Under each rear motor of a spraying drone a hollow stalk, 18 mm outside, ends in a spray head, and this part joins the two. From the centre of the stalk's end, with z up the stalk, a 3 mm cross pin 24 mm long passes the stalk along y at z = 8. A sealed motor, 36 mm across and 24 mm long, hangs with its face at z = -3 on two M3 screws at x = ±15.3. It runs at 12,000 rpm with 0.07 N m and weighs about 0.1 kg with its disc. Its lead leaves at y = 15.3 on one side of the aircraft and at y = -15.3 on the other. A liquid tube, 8 mm outside, runs parallel to the stalk at x = 34 and must be held near z = -23. Expect farm chemicals and constant vibration. Yearly need: 40,000.

The loads are small, but three things must stay in line while they vibrate, so I make one moulding in glass-filled nylon.

A collar 16 mm high slides over the stalk, and the cross pin stops it from turning or dropping off. Its hole is drilled after moulding, which saves a side core. Below, a cup 25 mm deep surrounds the motor with about 0.6 mm or more to spare, so its side is sheltered from drips over its whole length. The ceiling between them is 3 mm thick and carries the motor's two screws. It has a lead hole on both sides, so one housing fits left and right. The spare hole stays open and lets drips from the ceiling reach the motor's face, so the motor must be a sealed one, as it is.

The feed tube is bonded into a boss 10 mm high at the cup's rim. A 4 mm rib ties this boss to the cup. The tool parts at the rim, and cup, collar and boss all draw along the stalk's axis.

The model, in build123d:

```python
"""Atomizer housing."""

import math
from collections import namedtuple
from build123d import *

DRAFT = 1
STALK_D = 18
STALK_GRIP = 16
STALK_PIN = 8
SPINNER_SCREW_X, SPINNER_CEILING, SPINNER_RIM, FEED_X, FEED_D = 15.3, -3, -28, 34, 8
PITCH = {2: 0.4, 3: 0.5, 4: 0.7, 5: 0.8, 6: 1, 8: 1, 10: 1, 22: 1.5}  # of metric threads, by size; fine ones from M8 on
UP = (0, 0, 1)
CUT = Mode.SUBTRACT


def slope(angle):
    return math.tan(math.radians(angle))


def polar(r, angle, about=(0, 0)):
    return about[0] + r * math.cos(math.radians(angle)), about[1] + r * math.sin(math.radians(angle))


def ring_of(r, count=4, first=45, about=(0, 0)):
    return [polar(r, first + 360 * k / count, about) for k in range(count)]


def spot(place, *point):
    return (place * Pos(*point)).position


def way(place, direction):
    return spot(place, *direction) - place.position


def rounded_path(points, radii, closed=False):
    """Straights and arcs through corner points."""
    points, corners = [Vector(p) for p in points], []
    for k, (p, r) in enumerate(zip(points, radii)):
        if not r:
            corners.append([p])
            continue
        a, b = (points[k - 1] - p).normalized(), (points[(k + 1) % len(points)] - p).normalized()
        half = math.radians(a.get_angle(b)) / 2
        corners.append([p + a * (r / math.tan(half)), p + (a + b).normalized() * (r / math.sin(half) - r), p + b * (r / math.tan(half))])
    edges = []
    for here, there in zip(corners, corners[1:] + corners[:closed]):
        if len(here) == 3:
            edges.append(Edge.make_three_point_arc(*here))
        edges.append(Edge.make_line(here[-1], there[0]))
    return Wire(edges)


def outline(points, z=0, plane=Plane.XY):
    """A sketch through corners (x, y) or (x, y, radius)."""
    return Face(rounded_path([plane.from_local_coords((p[0], p[1], z)) for p in points], [p[2] if len(p) > 2 else 0 for p in points], True))


def oblong(w, h, r=0, at=(0, 0)):
    return [(at[0] + i * w / 2, at[1] + j * h / 2, r) for i, j in ((1, -1), (1, 1), (-1, 1), (-1, -1))]


def inset(points, by):
    """An anticlockwise outline moved inward, by one size or by one for each side."""
    by, moved = by if isinstance(by, list) else [by] * len(points), []
    for k, p in enumerate(points):
        here = Vector(*p[:2])
        a, b = (here - Vector(*points[k - 1][:2])).normalized(), (Vector(*points[(k + 1) % len(points)][:2]) - here).normalized()
        turn, mean = a.cross(b).Z, (by[k - 1] + by[k]) / 2
        to = here + (Vector(-a.Y - b.Y, a.X + b.X) * (mean / (1 + a.dot(b))) if abs(turn) < 0.7 else (b * by[k - 1] - a * by[k]) / turn)
        moved.append((to.X, to.Y, max(p[2] - math.copysign(mean, turn), 0.5) if len(p) > 2 and p[2] else 0))
    return moved


def lofted(rows, mode=Mode.ADD, plane=Plane.XY):
    """Flats and blends through rows (height, outline)."""
    return loft([outline(points, z, plane) for z, points in rows], ruled=True, mode=mode)


def drafted(points, z0, z1, angle=DRAFT, mode=Mode.ADD, plane=Plane.XY):
    """An extrusion that narrows from z0 to z1."""
    return lofted([(z0, points), (z1, inset(points, abs(z1 - z0) * slope(angle)))], mode, plane)


def ribs(lines, thick, z0, z1, angle=DRAFT):
    """Ribs of one length, each from a point to a point."""
    with BuildPart(mode=Mode.PRIVATE) as rib:
        drafted(oblong(math.dist(*lines[0]), thick), z0, z1, angle)
    add([Pos((a[0] + b[0]) / 2, (a[1] + b[1]) / 2) * Rot(0, 0, math.degrees(math.atan2(b[1] - a[1], b[0] - a[0]))) * rib.part for a, b in lines])


def spokes(r0, r1, count, first=0, sweep_back=0):
    return list(zip(ring_of(r0, count, first), ring_of(r1, count, first - sweep_back)))


def turned(profile, mode=Mode.ADD, at=Location(), arc=360):
    """A revolve of corners (radius, z) about the z axis of a place."""
    return revolve(at * outline(profile, plane=Plane.XZ), Axis(at.position, way(at, UP)), arc, mode=mode)


def posts(points, d, z0, z1, angle=0, mode=Mode.ADD, at=Location()):
    """Round bosses or holes, d across at z0 and narrowing toward z1."""
    with BuildPart(mode=Mode.PRIVATE) as post:
        turned([(0, z0), (d / 2, z0), (d / 2 - abs(z1 - z0) * slope(angle), z1), (0, z1)])
    add([at * Pos(*p) * post.part for p in points], mode=mode)


Hole = namedtuple("Hole", "place d depth kind", defaults=["drill"])  # it runs down the place's z axis; drill, ream, tap or blind tap


def drill(holes):
    cutters = []
    for place, d, depth, kind in holes:
        profile = [(0, 0), (d / 2, 0), (d / 2, -depth), (0, -depth)]
        if kind == "blind tap":
            core, floor = (d - PITCH[d]) / 2, -depth - 3 * PITCH[d]
            profile[3:] = [(core, -depth), (core, floor), (0, floor - core * slope(31))]
        with BuildPart(mode=Mode.PRIVATE) as cutter:
            turned(profile, at=place)
        cutters.append(cutter.part)
    add(cutters, mode=CUT)


ALONG_Y = Rot(-90, 0, 0)


def cross_pin(z, x=0, d=2.98, kind="ream"):
    return [Hole(Pos(x, 13, z) * ALONG_Y, d, 26, kind)]


def atomizer_housing_holes():
    return cross_pin(STALK_PIN, d=3, kind="drill")


moulded = False

r = STALK_D / 2 + 0.03
with BuildPart() as housing:
    turned([(6, 0), (6, SPINNER_CEILING), (18.6, SPINNER_CEILING), (19, SPINNER_RIM), (21.5, SPINNER_RIM), (21, 0, 2), (r + 3, 0), (r + 2.7, STALK_GRIP), (r + 0.15, STALK_GRIP), (r, 0)])
    ribs(spokes(20, FEED_X, 1), 4, SPINNER_RIM, SPINNER_RIM + 10)
    posts([(FEED_X, 0)], FEED_D + 4.6, SPINNER_RIM, SPINNER_RIM + 10, DRAFT)
    posts([(FEED_X, 0)], FEED_D + 0.1, SPINNER_RIM, SPINNER_RIM + 10, -0.5, CUT)
    posts([(-SPINNER_SCREW_X, 0), (SPINNER_SCREW_X, 0)], 3.4, SPINNER_CEILING, 0, mode=CUT)
    posts(ring_of(SPINNER_SCREW_X, 2, 90), 4.8, SPINNER_CEILING, 0, mode=CUT)  # the motor's lead, left or right
    if not moulded:
        drill(atomizer_housing_holes())

result = housing.part
```
